A robot wheel's steering angle is read by a hollow encoder, 58 mm across and 140 g, on top of the steering shaft; this bracket holds its case still while the shaft turns ±95° at 180°/s. Measured from the shaft's axis and the mounting plate's top, the encoder's base is at height 96 with two M3 threads 23 mm to either side, the shaft is 25 mm thick there, a 45 mm locknut ends at height 89, and a belt pulley below it needs 63 mm of radius up to height 82, its belt leaving inboard. The plate offers two M5 threads 86 mm outboard, 16 mm to either side, and ends at 96 mm; the place is dry and inside the shell, and 800 are needed a year.

With the belt leaving inboard, only the outboard side is free for a support. The bracket is therefore a step in one strip: a foot on the plate, an upright, and a shelf reaching back over the pulley. Its load is little more than the encoder's weight, so 2 mm 5052 sheet, laser-cut and folded twice, is enough. It is 60 mm wide, just more than the encoder.

The upright's inner face is 70 mm from the axis, 7 mm clear of the belt. The foot ends at 95 mm, still on the plate. The shelf's underside is at height 94, so the M3 screw heads below it pass 2 mm above the locknut.

A 32 mm hole leaves 3.5 mm around the shaft. The foot's holes are 5.5 mm for M5: the encoder is first slid onto the shaft, and the bracket is tightened where it comes to rest, so the shaft and case are not forced out of line.

CAD program (CadQuery, mm):

```python
"""Encoder bracket."""

import cadquery as cq

CLEAR = {3: 3.4, 4: 4.5, 5: 5.5, 6: 6.6, 8: 9, 12: 13}
BRACKET = 2
DECK_Z = 332
AXLE_PLATE = (712, 140, 8)
PLATE_Z = DECK_Z + AXLE_PLATE[2]
ENCODER_Z, ENCODER_SCREWS = 436, [(0, -23), (0, 23)]
BRIDGE_W, BRIDGE_U, BRIDGE_FOOT, BRIDGE_NOSE, BRIDGE_SCREWS = 60, -71, -95, 30, [(-86, -16), (-86, 16)]

top = ENCODER_Z - PLATE_Z
left, right = BRIDGE_U - BRACKET / 2, BRIDGE_U + BRACKET / 2
at = cq.selectors.NearestToPointSelector

# Folded sheet; the inside radius is one thickness
bracket = (
    cq.Workplane("XZ")
    .polyline([
        (BRIDGE_FOOT, 0),
        (right, 0),
        (right, top - BRACKET),
        (BRIDGE_NOSE, top - BRACKET),
        (BRIDGE_NOSE, top),
        (left, top),
        (left, BRACKET),
        (BRIDGE_FOOT, BRACKET),
    ])
    .close()
    .extrude(BRIDGE_W / 2, both=True)
    .edges(at((left, 0, BRACKET)) + at((right, 0, top - BRACKET)))
    .fillet(BRACKET)
    .edges(at((right, 0, 0)) + at((left, 0, top)))
    .fillet(2 * BRACKET)
)

for d, points in ((32, [(0, 0)]), (CLEAR[3], ENCODER_SCREWS), (CLEAR[5], BRIDGE_SCREWS)):
    bracket = (
        bracket.copyWorkplane(cq.Workplane("XY", origin=(0, 0, top)))
        .pushPoints(points)
        .hole(d)
    )

result = bracket
```
